- Screws onto the foot of a lamp's turning stem, inside the pole. It limits the swing, carries a guide bush and anchors the cord.
- Datum: its upper end. A 1/8 IP thread enters 12.5 mm from above, through a 14 mm shim that rests on this end, and is secured with thread-locker.
- Guide bush: 24 mm long, smallest bore 12.3 mm, hub 15.2 mm. It stays still while the sleeve turns in it, just under the shim.
- Pole: 21 mm bore, with a rib along it 2.5 mm wide whose round nose comes to 8 mm from the axis.
- Swing: at least 270 degrees, under a full turn, 2 N m at the ends.
- Cord grip, from below: needs a hole of 11.1 mm with flats 10 apart. Its neck is 2.5 mm long; its barbs are 12.1 mm across and end 9 mm in. It pulls with up to 100 N.
- 3,000 a year.

One turned and milled piece of C360 brass does all three jobs. Above is a spindle of 12 x 24.4 mm, which gives the bush 0.4 mm of end play. Below is a head 14.2 mm across and 12 long, which holds the bush up and clears the pole's rib by 0.9 mm.

The lug on the head is 4 mm wide and 8 long and reaches 9.7 mm from the axis. It overlaps the rib by 1.7 mm and stays 0.8 mm off the pole's wall. Rib and lug block 41 degrees, so 319 remain. At 2 N m the lug's flat side presses the rib's round nose with 2 / 0.0087 = 230 N along an 8 mm line; whether that dents the rib needs a test. At one end of the swing the same 2 N m unscrews the sleeve from the stem, so the thread-locker must hold it there.

In the head's 2.3 mm floor is the grip's hole, whose flats keep it from turning. A 12.3 mm pocket behind it gives the barbs room to open. Walls beside the pocket and the lamp thread are 0.95 mm; the clear mouth above the thread leaves 0.85, the thinnest in the piece.

The model, in CadQuery:

```python
"""Stop sleeve. z = 0 is its lower end and z points up; the datum, its upper end, lies at z = 36.4."""

import cadquery as cq

IP_D = 10.1
IP_DRILL = 9.2
STUB_L, RUN_OUT = 13, 2  # the stem's threaded end, and the length that a thread runs out in
TAP_L = STUB_L + 1.5  # the hole that takes it
BUSH_L = 24
BUSH_PLAY = 0.4
SLEEVE_D, SLEEVE_HEAD, SPINDLE_D, SPINDLE_L = 14.2, 12, 12, BUSH_L + BUSH_PLAY  # the bush sits on the spindle, above the head
POCKET_D, POCKET_FLOOR, POCKET_TOP = 12.3, 2.3, 9.5  # room in the head for the cord grip's barbs
LUG_D, LUG_W, LUG_L, LUG_R = 19.4, 4, 8, 2  # meets the pole's rib at each end of the swing
WASHER_BORE = 10.3
GRIP_HOLE = 11.1
GRIP_FLATS = 10

lug = (
    cq.Workplane("XY")
    .box(LUG_D, LUG_W, LUG_L, centered=(False, True, False))
    .intersect(cq.Workplane("XY").circle(LUG_D / 2).extrude(LUG_L))
    .union(cq.Workplane("XY").circle(SLEEVE_D / 2).extrude(LUG_L))
    # the two inner corners, where the lug meets the sleeve
    .edges("|Z")
    .edges(cq.selectors.BoxSelector((6, -LUG_W, -1), (7, LUG_W, LUG_L + 1)))
    .fillet(LUG_R)
)

pocket = (
    cq.Workplane("XY", origin=(0, 0, POCKET_FLOOR))
    .circle(POCKET_D / 2)
    .extrude(POCKET_TOP - POCKET_FLOOR)
)

# the cord grip snaps in here; the flats keep it from turning
hole = (
    cq.Workplane("XY")
    .circle(GRIP_HOLE / 2)
    .extrude(POCKET_FLOOR)
    .intersect(
        cq.Workplane("XY").rect(GRIP_FLATS, GRIP_HOLE + 1).extrude(POCKET_FLOOR)
    )
    .edges("|Z")
    .fillet(LUG_R)
)

sleeve = (
    cq.Workplane("XY")
    .circle(SLEEVE_D / 2)
    .extrude(SLEEVE_HEAD)
    .faces(">Z")
    .workplane()
    .circle(SPINDLE_D / 2)
    .extrude(SPINDLE_L)
    .union(lug)
    .faces(">Z")
    .workplane()
    .hole(IP_DRILL)
    .faces(">Z")
    .workplane()
    .cboreHole(IP_D, WASHER_BORE, RUN_OUT, TAP_L)
    .cut(pocket)
    .cut(hole)
)

result = sleeve
```
